Housing for a pneumatic half-turn drive. Datum: shaft axis and back face; "deep" is forward from that face.

- Bearings: 35 × 11 mm from 2 deep, 28 × 7 from 47 deep.
- Back: three M6 screws at (±25, 0) and (0, −25). They clamp the housing on a 64 mm round heat barrier, whose 35 mm spigot enters the bearing bore by 2 mm and centres it.
- A 20 × 19.8 mm rack crosses 35 deep, its middle 21.15 up. A 25 mm round slide, 38 up, backs it.
- Left and right, 68 mm apart: cylinders of 63 mm bore, 17 up and 35 deep, each on four M5 screws 58 mm apart. The space between their pistons must breathe.
- Underneath: a solenoid valve feeding 7 bar air at x = ±11, 43 deep. Two M3 screws hold it at x = 0 and 23, 43 deep; its coil's lead enters at x = −23, 60 deep. A hose leaves each side for its cylinder.
- Front: a shaft cam, 58 to 64 deep, above two microswitches 6.4 mm thick; wires go to an M16 connector on the left. A 4 mm cover on two M4 screws, at (−20, 39) and (20, −39), shuts the front and keeps the slide in.

It stays below 60 °C. 300 a year.

Gear mesh depends on bearings, rack and cylinders keeping their places, so one milled 6061 block, 68 × 140 × 70 mm and 74 mm wide over its two pilots, holds them all. At 300 a year a casting would still need the same machining.

The shaft bore steps down from the back: 35, 30, 28 and 23 mm. Both bearing seats are thus bored from one side in one holding and stay in line. On each side a 3 mm pilot enters the cylinder and centres it by its own bore. The rack passes through a 22 × 28 mm window, and a 4.2 mm hole from the back lets that space breathe.

Air needs no pipes inside. On each side a drilling rises from the foot, one comes in from the back and is plugged, and one leads out to the hose; they meet 27 mm below the shaft.

Milled pockets at the front take switches and wires.

The part in CadQuery (millimetres):

```python
"""Gear housing."""

import math
import cadquery as cq

HOUSING_W = 68
HOUSING_T = 70
HOUSING_TOP = 60
HOUSING_FOOT = -80
COVER_SCREWS = [(-20, 39), (20, -39)]
CYL_UP = 17
AXIS_AT = HOUSING_T / 2
BASE_PITCH = 58
SOCKET_UP = -59
SOCKET_AT = 58
MODULE = 1.5
TEETH = 17
PITCH_R = MODULE * TEETH / 2
CYL_BORE = 63
PILOT_L = 3  # a pilot on each flank of the housing centres the cylinder by its bore
RACK_H = 19.8
RACK_UP = PITCH_R - MODULE + RACK_H / 2
RACK_WINDOW = 22, 28, 6.5  # width, height, corner radius
SLIDE_D, SLIDE_UP, SLIDE_AT = 25, 38, 18
MAIN_BEARING, MAIN_AT = (15, 35, 11), 2  # 6202: 2.6 kN in a stall, 3.7 kN static rating
BEARING, BEARING_AT = (15, 28, 7), 47  # 6902
SHOULDER_AT = MAIN_AT + MAIN_BEARING[2]
GEAR_ROOM, RELIEF_D, BREATHER = 30, 23, (27, 25)
MOUNTS, MOUNT_GRIP = [(-25, 0), (25, 0), (0, -25)], 47
SWITCH_FLOOR = 57
ROOM_R = 4.5
SOCKET_THREAD = 16
ROOMS = [((54, 50), (0, -9.5), SWITCH_FLOOR), ((40, 47), (-7, -50.5), 49.5)]  # size, middle, floor
DUCT_D, DUCT_X, DUCT_UP, DUCT_AT = 4.2, 11, -27, 43
RISER_D, RISER_L = 7.2, DUCT_UP - HOUSING_FOOT + 4
FITTING_AT = 14
VALVE_SCREWS, LEAD_HOLE = [(0, DUCT_AT), (23, DUCT_AT)], (-23, 60)  # in the foot: right, level
LEAD_D = 9  # passes the coil's plug
LOBE_R = 11.5
SWITCH_HOLES = [(3.65, -8.1), (13.15, -8.1)]
SWITCH_ARM = 17
SWITCH_ROLLER = 2.4
PIVOT_X = 24
PIVOT_UP = -math.sqrt((LOBE_R + SWITCH_ROLLER) ** 2 - (PIVOT_X - SWITCH_ARM) ** 2) - SWITCH_ROLLER
SWITCH_SCREWS = [(side * (PIVOT_X - x), PIVOT_UP + y) for side in (-1, 1) for x, y in SWITCH_HOLES]
BASE_TAP = (5, 9, 11)
SWITCH_TAP = (2, 4.5, 5.5)
COVER_TAP = (4, 10, 12)
VALVE_TAP = (3, 8, 10)
PLUG_TAP, FITTING_TAP = (8, 11, DUCT_AT), (5, 7, HOUSING_W / 2 - DUCT_X)
SEAT_FIT, RUN = 0.01, 0.06  # bearings are tight outside and a push fit inside; running play
CORE = {2: 1.6, 3: 2.5, 4: 3.3, 5: 4.2, 6: 5, 8: 6.8, 16: 14.5}  # tap drills


def tapped(places, size, thread, drilled):
    """Tool: a blind tapped hole down from each of the places."""
    drill = places.circle(CORE[size] / 2).extrude(-drilled)
    return drill.union(places.circle(size / 2).extrude(-thread))


def level(at):
    return cq.Workplane("XY", origin=(0, 0, at))


def flank(side, up, at):
    return cq.Workplane(cq.Plane((side * HOUSING_W / 2, up, at), (0, 0, 1), (side, 0, 0)))


def foot(x, at):
    return cq.Workplane(cq.Plane((x, HOUSING_FOOT, at), (1, 0, 0), (0, -1, 0)))


housing = cq.Workplane("XY", origin=(0, HOUSING_FOOT, 0)).box(
    HOUSING_W, HOUSING_TOP - HOUSING_FOOT, HOUSING_T, centered=(True, False, False)
)
for side in (-1, 1):
    housing = housing.union(
        flank(side, CYL_UP, AXIS_AT).circle((CYL_BORE - RUN) / 2).extrude(PILOT_L)
    )

# shaft line
housing = (
    housing.cut(level(0).circle((MAIN_BEARING[1] - SEAT_FIT) / 2).extrude(SHOULDER_AT))
    .cut(level(0).circle(GEAR_ROOM / 2).extrude(BEARING_AT))
    .cut(level(0).circle((BEARING[1] - SEAT_FIT) / 2).extrude(BEARING_AT + BEARING[2]))
    .cut(level(0).circle(RELIEF_D / 2).extrude(HOUSING_T))
)

# rack window, seat of the slide, breather
window_w, window_h, window_r = RACK_WINDOW
housing = (
    housing.cut(
        flank(1, RACK_UP, AXIS_AT)
        .workplane(offset=PILOT_L)
        .rect(window_w, window_h)
        .extrude(-HOUSING_W - 2 * PILOT_L)
        .edges("|X")
        .fillet(window_r)
    )
    .cut(level(SLIDE_AT).center(0, SLIDE_UP).circle(SLIDE_D / 2).extrude(HOUSING_T - SLIDE_AT))
    .cut(level(0).center(*BREATHER).circle(DUCT_D / 2).extrude(AXIS_AT))
)

# rooms for switches and wires
for size, middle, floor in ROOMS:
    housing = housing.cut(
        level(floor).center(*middle).rect(*size).extrude(HOUSING_T).edges("|Z").fillet(ROOM_R)
    )
housing = (
    housing.cut(level(0).pushPoints(MOUNTS).circle(6.6 / 2).extrude(HOUSING_T))
    .cut(level(MOUNT_GRIP).pushPoints(MOUNTS).circle(11 / 2).extrude(HOUSING_T - MOUNT_GRIP))
    .cut(tapped(level(SWITCH_FLOOR).pushPoints(SWITCH_SCREWS), *SWITCH_TAP))
    .cut(tapped(level(HOUSING_T).pushPoints(COVER_SCREWS), *COVER_TAP))
)

# cylinder screws, and three drillings a side that lead the air from the valve to the hose
for side in (-1, 1):
    plug = cq.Workplane(cq.Plane((side * DUCT_X, DUCT_UP, 0), (1, 0, 0), (0, 0, -1)))
    base_screws = flank(side, CYL_UP, AXIS_AT).rarray(BASE_PITCH, BASE_PITCH, 2, 2)
    housing = (
        housing.cut(tapped(base_screws, *BASE_TAP))
        .cut(foot(side * DUCT_X, DUCT_AT).circle(RISER_D / 2).extrude(-RISER_L))
        .cut(tapped(plug, *PLUG_TAP))
        .cut(tapped(flank(side, DUCT_UP, FITTING_AT), *FITTING_TAP))
    )
for at in VALVE_SCREWS:
    housing = housing.cut(tapped(foot(*at), *VALVE_TAP))
housing = housing.cut(foot(*LEAD_HOLE).circle(LEAD_D / 2).extrude(-12))
housing = housing.cut(
    flank(-1, SOCKET_UP, SOCKET_AT).circle(SOCKET_THREAD / 2).extrude(-10)  # M16 x 1.5
)

result = housing
```
